Inside an oil-filled transformer, one winding's copper bar must be joined to the stem of its 400 V bushing. Design the connecting piece, 300 a year.

Datum: the lower bolt hole of the bar, on the face toward the bushing. x runs toward the bushing, y sideways, z up.

- The bar is upright, 60 mm wide and 4 mm thick, and ends at z = 60. Its two 13.5 mm holes are at z = 0 and 40, for M12 bolts with washers 30 mm across.
- The stem is M20 and upright, at x = 91, y = 21.
- A collar on the stem, 40 mm across, has its flat underside at z = 153. A washer 45 mm across and a nut press the link up against it.
- After drying, the coils settle, so the bolted joint must take up 4 mm either way in height.
- Current 577 A, in oil; 14.4 kA for 2 s in a fault.

Bar and collar offer two flat faces at right angles, so a strip with one fold joins them. I laser-cut it from 4 mm copper, fold it with a 4 mm inside radius and tin it for the contact faces.

The strip is 60 mm wide, like the bar: 240 mm2, or 2.4 A/mm2. Beside the bolts 186 mm2 remain, or 3.1 A/mm2.

The 21 mm sideways step is cut into the flat blank, between z = 0 and 60, so no second fold is needed. The step's inner corners are rounded by 5 mm and its outer ones by 10.

The lap covers 80 mm of the bar. Its two holes are upright slots, 13.5 mm wide, with 4 mm of travel each way. At either end of that travel a 30 mm washer still covers the slot.

The upper leg has a 21 mm hole for the stem and ends 26 mm beyond its centre, so the 45 mm washer bears fully.

The model, in CadQuery:

```python
"""Phase link W. The brief's datum lies at x = -291, y = 0, z = 880 here; the axes point the same way."""

import cadquery as cq

TANK_X = 328  # from the middle to the walls' outer faces
COVER_Z = 1090
CUSHION_T = 1
LV_X = -200
LV_PITCH = 155
LV_YS = [i * LV_PITCH for i in (-1, 0, 1, 2)]  # the bushings' stems: the neutral, then phases U, V and W
LV_INNER_END = -36
LV_SHOULDER_H = 20
LV_LINK_Z = LV_INNER_END - CUSHION_T - LV_SHOULDER_H
PAD_HOLE, PAD_END, PAD_PITCH = 13.5, 20, 40  # the bar's bolt holes: across, from its end to the upper one, and from hole to hole
BUILD = 55
BAND_T = 1
INNER_WINDOW = 150
LEG = BUILD + BAND_T
COIL_PITCH = INNER_WINDOW + 2 * LEG
COIL_YS = [i * COIL_PITCH for i in (-1, 0, 1)]
TAKE_UP = 4  # the slots leave so much each way, as the coils settle after drying
BOBBIN_PLAY = 3
BOBBIN_T = 4
BAR_W, BAR_T = 60, 4
EYE_Y = LEG + BAND_T + BOBBIN_PLAY + BOBBIN_T
EYE_R = 7
BAR_Y = EYE_Y - EYE_R - BAR_W / 2  # the bar's middle stands so far to one side of its coil's
FINISH_YS = [y + BAR_Y for y in COIL_YS]
FINISH_X = 293
FINISH_TOP = 940
LINK_BOLT_ZS = [FINISH_TOP - PAD_END - i * PAD_PITCH for i in (0, 1)]

phase = 2
band_z = FINISH_TOP - BAR_W

shift, half = LV_YS[phase + 1] - FINISH_YS[phase], BAR_W / 2
foot = LINK_BOLT_ZS[-1] - PAD_END

# The outline of the link, seen along x
blank = (
    cq.Workplane("YZ")
    .moveTo(-half, foot)
    .lineTo(half, foot)
    .lineTo(half, band_z - 5)
    .tangentArcPoint((5, 5))
    .lineTo(shift + half - 10, band_z)
    .tangentArcPoint((10, 10))
    .lineTo(shift + half, COVER_Z)
    .lineTo(shift - half, COVER_Z)
    .lineTo(shift - half, band_z + BAR_W + 5)
    .tangentArcPoint((-5, -5))
    .lineTo(-half + 10, band_z + BAR_W)
    .tangentArcPoint((-10, -10))
    .close()
    .extrude(TANK_X, both=True)
)

# The folded sheet laps a lead bar's inner face and folds over to a bushing's stem
x, z = BAR_T - FINISH_X, COVER_Z + LV_LINK_Z - BAR_T / 2
sheet = (
    cq.Workplane("XZ")
    .moveTo(x - BAR_T / 2, foot)
    .lineTo(x - BAR_T / 2, z + BAR_T / 2 - 2 * BAR_T)
    .tangentArcPoint((2 * BAR_T, 2 * BAR_T))
    .lineTo(LV_X + 26, z + BAR_T / 2)
    .lineTo(LV_X + 26, z - BAR_T / 2)
    .lineTo(x + BAR_T / 2 + BAR_T, z - BAR_T / 2)
    .tangentArcPoint((-BAR_T, -BAR_T))
    .lineTo(x + BAR_T / 2, foot)
    .close()
    .extrude(2 * BAR_W, both=True)
)

stem_hole = cq.Workplane("XY", origin=(LV_X, shift, z)).circle(10.5).extrude(BAR_T, both=True)

lap_holes = (
    cq.Workplane("YZ", origin=(-FINISH_X, 0, 0))
    .pushPoints([(0, h) for h in LINK_BOLT_ZS])
    .slot2D(2 * TAKE_UP + PAD_HOLE, PAD_HOLE, 90)
    .extrude(2 * BAR_T, both=True)
)

result = sheet.intersect(blank).cut(stem_hole).cut(lap_holes)
```
